In a pen-shaped pipette the thumb's push has to travel from a head at the top, past cell and motor, to a sleeve at the bottom. This part carries it. The datum is its lower end, which rests on the sleeve.
- Head: a blind hole, 2.48 mm across and 4.5 mm deep, with its floor at 145.8 mm; the part is bonded in it.
- Body: guide holes, 2.5 mm at the tightest. The part goes in from above. Lower down it runs in a 2.75 mm groove.
- Upper stop: the undersides of two ribs at 79.53 mm, starting 1.4 mm either side of the axis. There is access from the back.
- Motion: 4 mm down and back.
- Load: 45 N push if a tip sticks; a spring returns it with 3 to 4 N.
- Indoor air and the odd drip of water or alcohol.
- 4,000 a year.

The holes leave room for 2.4 mm, and drawn stainless wire comes straight and smooth in that size, so only the ends and one groove need a lathe. 303 cuts cleanly.

Does it buckle? Taken as 145.8 mm long with no guide between its ends, it carries π² x 193,000 x 1.63 / 145.8² = 146 N, three times the 45 N push. The guides only add to that. This takes the push as central; the thumb presses the head off centre, which also bends the rod's upper end, and that has to be tested.

The stop has to be fitted after the rod has passed the holes, so it is a 1.5 mm circlip, 0.4 mm thick and 4 mm across. Its groove starts at 79.1 mm, which brings the clip to within 0.03 mm of the ribs. The groove is cut to 1.5 mm diameter, and the push gives 45 / 1.77 = 25 MPa there in plain compression. Both ends get a 0.1 mm chamfer to enter the holes.

The model, in FreeCAD:

```python
"""Ejector rod."""

import FreeCAD as App
import Part
from FreeCAD import Vector

TIP_L = 50
TIP_SEAT = 7
CONE_Z = TIP_L - TIP_SEAT
CONE_L = 19
FOOT = 158
STUD_L = 6.5
CYLINDER_Z = CONE_Z + CONE_L - STUD_L
CYLINDER_L = 32.5
CHASSIS_SEAT = CYLINDER_Z + CYLINDER_L
EJECT = 4
ROD_D = 2.4
ROD_BOSS = 75.8
ROD_SEAT = 4.5
CIRCLIP_Z, CIRCLIP_D, CIRCLIP_T = 13.6, 1.5, 0.4
ROD_Z = CHASSIS_SEAT + EJECT + 0.5
ROD_L, ROD_GROOVE = FOOT + ROD_BOSS + ROD_SEAT - ROD_Z, FOOT + CIRCLIP_Z - ROD_Z


def turned(*profile):
    """A solid of revolution about Z through (radius, height) points."""
    points = [Vector(x, 0, z) for x, z in profile]
    face = Part.Face(Part.makePolygon(points + points[:1]))
    return face.revolve(Vector(0, 0, 0), Vector(0, 0, 1), 360)


r, low, high = ROD_D / 2, ROD_GROOVE, ROD_GROOVE + CIRCLIP_T + 0.05

result = turned((0, 0), (r - 0.1, 0), (r, 0.1), (r, low), (CIRCLIP_D / 2, low), (CIRCLIP_D / 2, high), (r, high), (r, ROD_L - 0.1), (r - 0.1, ROD_L), (0, ROD_L))
Part.show(result)
```
